A kitchen dresser stands on a low plinth, 1007 wide and 415 deep outside. This part closes one end of it.

Datum: middle of the outer upper edge; x along the part, y inward, z up.

- The dresser's floor rests on it at z = 0. The ground is at z = -85, and the part must stay at least 2 clear of it.
- At both ends it meets a long plinth part at a right angle. No end grain may show at the corners.
- A corner block lies against its inner face, y = 18, near each end. A 4 mm wood screw comes out of each block at x = -165.5, z = -42 and x = 165.5, z = -54, and reaches 12 into this part.
- One end of the loaded dresser weighs about 930 N. The ground carries the plinth only near its corners.
- Mopped floors; heated room.
- 1000 a year.

End grain must not show, so both ends are mitred at 45 degrees and the full 415 lies on the outer face. A butt joint would need less care, but would leave end grain at the front or the side. The board is planed pine, 18 thick to meet the blocks, and needs only a mitre saw and a boring jig.

I make it 81 high, which leaves 4 above a wet floor. If it alone carried the 930 N between its corners, the stress would be 930 × 415 / 8 / 19,683 = 2.5 N/mm², which is little for pine.

The two screw pilots are 2.8 wide and 13 deep, so 5 of wood remains and nothing breaks through the visible face. They sit at different heights, as the blocks' screws do. Stain and oil finish it.

The part in FreeCAD (millimetres):

```python
"""Short plinth board."""

import FreeCAD as App
import Part
from FreeCAD import Vector

BASE_D = 400
FLOOR_Z = 103
T = 18  # boards and fronts
PLINTH_OUT = 15
GLIDE_H = 4
PLINTH_D = BASE_D + PLINTH_OUT
PLINTH_H = FLOOR_Z - T - GLIDE_H
CORNER_W = 48
CORNER_SCREW_Z = (-42, -54)
CORNER_IN = T + CORNER_W / 2
KNOB_THREAD = 4
SCREWS = {
    "Block screw": ("WOOD", 4, 60), "Fitting screw": ("WOOD", 3.5, 16), "Drawer screw": ("WOOD", 3, 30),
    "Plate screw": ("WOOD", 3, 20), "Clip screw": ("WOOD", 3, 16), "Runner screw": ("WOOD", 4, 12),
    "Floor screw": ("TAPPING", 4.2, 50), "Moulding screw": ("TAPPING", 4.2, 38), "Back screw": ("TAPPING", 3.5, 16),
    "Hinge screw": ("WOOD", 3.5, 30), "Bracket screw": ("TAPPING", 4.2, 16), "Glide screw": ("WOOD", 3, 20),
    "Knob screw": ("ISO7045", KNOB_THREAD, 30)}
PILOT = {3: 2, 3.5: 2.3, 4: 2.8, 4.2: 2.8}
HANDS = -1, 1


def pilots(body, points, direction, screw, through):
    """Pilot holes for a screw whose head stands so far above the face."""
    _, d, length = SCREWS[screw]
    depth = round(length - through + 1)
    return body.cut([Part.makeCylinder(PILOT[d] / 2, depth, p, direction) for p in points])


length = PLINTH_D

outline = Part.makePolygon([
    Vector(-length / 2, 0, 0),
    Vector(length / 2, 0, 0),
    Vector(length / 2 - T, T, 0),
    Vector(-length / 2 + T, T, 0),
    Vector(-length / 2, 0, 0),
])
board = Part.Face(outline).extrude(Vector(0, 0, -PLINTH_H))
board = pilots(
    board,
    [Vector(s * (length / 2 - CORNER_IN), T, z) for s, z in zip(HANDS, CORNER_SCREW_Z)],
    Vector(0, -1, 0),
    "Block screw",
    CORNER_W,
)

result = board
Part.show(result)
```
